This shaft carries a microscope head of about 25 kg and lets it nod. The datum is the outer face of the bearing housing; minus is toward the head, whose mass centre is about 140 mm inside.

- Two 6805 bearings (25 mm bore, 7 wide), at −25 to −18 and −7 to 0, with an M25 × 1.5 nut at 0 to 7.
- The head's slide bolts to a face at −36 with four M4 screws on 28 × 20 mm, entering 7 mm.
- A clutch hub, 22 mm bore, sits at 8 to 38, with a 6 × 6 × 20 key and 13 N m.
- Beyond it the shaft passes a 19 mm bore, up to 78.
- A handle seats at 85, with a 12 mm slot 4 mm deep and an M8 screw reaching 16 mm into the shaft.
- A fixed 8 mm pin on a 29 mm radius reaches to −35; it must end the motion at −30° and +120°.
- 200 a year.

Everything sits on one axis and the diameters fall from the head outward, so I turn the part from C45 in one piece. Bearings, nut, clutch and handle all go on from the handle's end.

The steps are a 66 mm flange, a 28.55 mm shoulder for the first bearing, 25 mm for bearings and nut, 22 mm for the clutch, and 18 mm through the drive's bore. The head's 25 kg acts about 120 mm from the nearer bearing: 29 N m on a 25 mm shaft is 19 MPa, which C45 bears easily. At the key, 13 N m on an 11 mm radius makes 1.2 kN.

The flange is 7 mm thick, all of it thread for the M4 screws. A gap milled in its rim takes the stop pin, and its ends give the 150° of travel, so no separate stop is needed. Two flats make a 12 mm tenon at the far end, so the handle's torque does not rest on its screw.

The model, in FreeCAD:

```python
"""Incline shaft."""

import math
import FreeCAD as App
import Part
from FreeCAD import Vector

INCLINE_MIN, INCLINE_MAX = -30, 120
LEAD_IN = 0.5  # chamfer on seats and shaft ends
TILT_PIN = 8  # the stop pins of side tilt, inclination and monitor arm
PITCH = {3: 0.5, 4: 0.7, 5: 0.8, 6: 1, 8: 1.25, 10: 1.5, 12: 1.75, 16: 2}


def polar(radius, angle, centre=(0, 0)):
    return centre[0] + radius * math.cos(math.radians(angle)), centre[1] + radius * math.sin(math.radians(angle))


def grid(firsts, seconds):
    return [(a, b) for a in firsts for b in seconds]


def arc_slot(radius, first, last, pin, width, level):
    """An arc slot in which a pin of that diameter runs from the first angle to the last."""
    play = math.degrees((width - pin) / 2 / radius)
    first, last = first + play, last - play
    middle = (first + last) / 2
    inner, outer = radius - width / 2, radius + width / 2

    def at(r, angle, centre=(0, 0)):
        return Vector(*polar(r, angle, centre), level)

    arcs = [
        Part.Arc(at(inner, first), at(inner, middle), at(inner, last)),
        Part.Arc(at(inner, last), at(width / 2, last + 90, polar(radius, last)), at(outer, last)),
        Part.Arc(at(outer, last), at(outer, middle), at(outer, first)),
        Part.Arc(at(outer, first), at(width / 2, first - 90, polar(radius, first)), at(inner, first)),
    ]
    return Part.Face(Part.Wire([arc.toShape() for arc in arcs]))


def revolution(*profile):
    """A solid turned about z from (diameter, z)."""
    points = [Vector(d / 2, 0, z) for d, z in profile]
    face = Part.Face(Part.makePolygon(points + points[:1]))
    return face.revolve(Vector(0, 0, 0), Vector(0, 0, 1), 360)


def stepped(start, *steps, lead=LEAD_IN):
    """A profile through steps (diameter, to z), with a chamfer on each outer corner."""
    profile, sizes = [], [0] + [d for d, _ in steps] + [0]
    for k, (d, end) in enumerate(steps):
        profile += [(d - 2 * lead, start), (d, start + lead)] if sizes[k] < d else [(d, start)]
        profile += [(d, end - lead), (d - 2 * lead, end)] if sizes[k + 2] < d else [(d, end)]
        start = end
    return profile


def turned(start, *steps):
    return revolution((0, start), *stepped(start, *steps), (0, steps[-1][1]))


def tap(size, length, grip, level, over=1):
    """A tapped hole down along z, for a screw whose head bears at that level."""
    top = level - grip + over
    end, core = level - length - math.ceil(1.5 * PITCH[size]), round(size - PITCH[size], 2)
    bottom = end - math.ceil(2 * PITCH[size])
    return revolution((0, top), (size, top), (size, end), (core, end), (core, bottom), (0, bottom))


KEYS = {50: (14, 9, 5.5, 36), 25: (8, 5, 3, 20), 22: (6, 6, 3.5, 20)}  # DIN 6885 by shaft: width, height, depth in the shaft, usual length
LOCK_NUTS = {50: (70, 11), 25: (38, 7)}  # KM10 and KM5


def key(shaft, level):
    """A parallel key in the +x side of a shaft along z."""
    width, height, depth, usual = KEYS[shaft]
    x, half = shaft / 2 - depth, width / 2
    low, high = level - (usual - width) / 2, level + (usual - width) / 2
    a, b = Vector(x, -half, low), Vector(x, half, low)
    c, d = Vector(x, half, high), Vector(x, -half, high)
    outline = Part.Wire([
        Part.Arc(a, Vector(x, 0, low - half), b).toShape(),
        Part.LineSegment(b, c).toShape(),
        Part.Arc(c, Vector(x, 0, high + half), d).toShape(),
        Part.LineSegment(d, a).toShape(),
    ])
    return Part.Face(outline).extrude(Vector(height, 0, 0))


CLUTCH_SHAFT = 22
CLUTCH_HUB = (33.5, 0, 30)  # diameter, from, to
WALL_T = 28
DRIVE_LENGTH = 78
DRIVE_BORE = 19
NUT_END = LOCK_NUTS[25][1] + 1  # along each drive's shaft: lock nut, clutch, then gear and motor
CLUTCH_END = NUT_END + CLUTCH_HUB[2]
CLUTCH_KEY = (NUT_END + CLUTCH_END) / 2
DRIVEN_END = (25, NUT_END), (CLUTCH_SHAFT, CLUTCH_END - 0.5)
CHEEK_X = -72
INCLINE_STOP_R = 29
SLIDE_X = CHEEK_X + 36
SLIDE_SPOTS = grid((-14, 14), (-10, 10))
BED_SCREW = 4
FLANGE_T = 7
LEFT_KNUCKLE_X = CHEEK_X - DRIVE_LENGTH - 7
TENON = (12, 4)
LEFT_GRIP_SCREW = (8, 30, 18 - TENON[1])  # thread, length, what it passes before the thread bites


def tenon(start):
    """Two flats on a shaft's end, for the slot in a grip's knuckle."""
    wide, high = TENON
    return [Part.makeBox(20 - wide / 2, 40, high + 1, Vector(x, -20, start - 0.5)) for x in (-20, wide / 2)]


def incline_blank():
    end, face = CHEEK_X - LEFT_KNUCKLE_X, CHEEK_X - SLIDE_X
    blank = turned(face, (2 * INCLINE_STOP_R + 8, face + FLANGE_T), (28.55, 3 - WALL_T), *DRIVEN_END, (DRIVE_BORE - 1, end + TENON[1]))
    return blank.cut(tap(*LEFT_GRIP_SCREW, end + 18))


def make_incline_shaft():
    """The gap in its flange ends the inclination's range on a pin.."""
    face = CHEEK_X - SLIDE_X
    piece = incline_blank()
    piece = piece.cut(key(CLUTCH_SHAFT, CLUTCH_KEY))
    for flat in tenon(CHEEK_X - LEFT_KNUCKLE_X):
        piece = piece.cut(flat)
    gap = arc_slot(INCLINE_STOP_R, 90 + INCLINE_MIN, 90 + INCLINE_MAX, TILT_PIN, 12, face - 1)
    piece = piece.cut(gap.extrude(Vector(0, 0, FLANGE_T + 2)))
    for y, x in SLIDE_SPOTS:
        piece = piece.cut(Part.makeCylinder(BED_SCREW / 2, FLANGE_T + 2, Vector(x, y, face - 1)))
    return piece.removeSplitter()


result = make_incline_shaft()
Part.show(result)
```
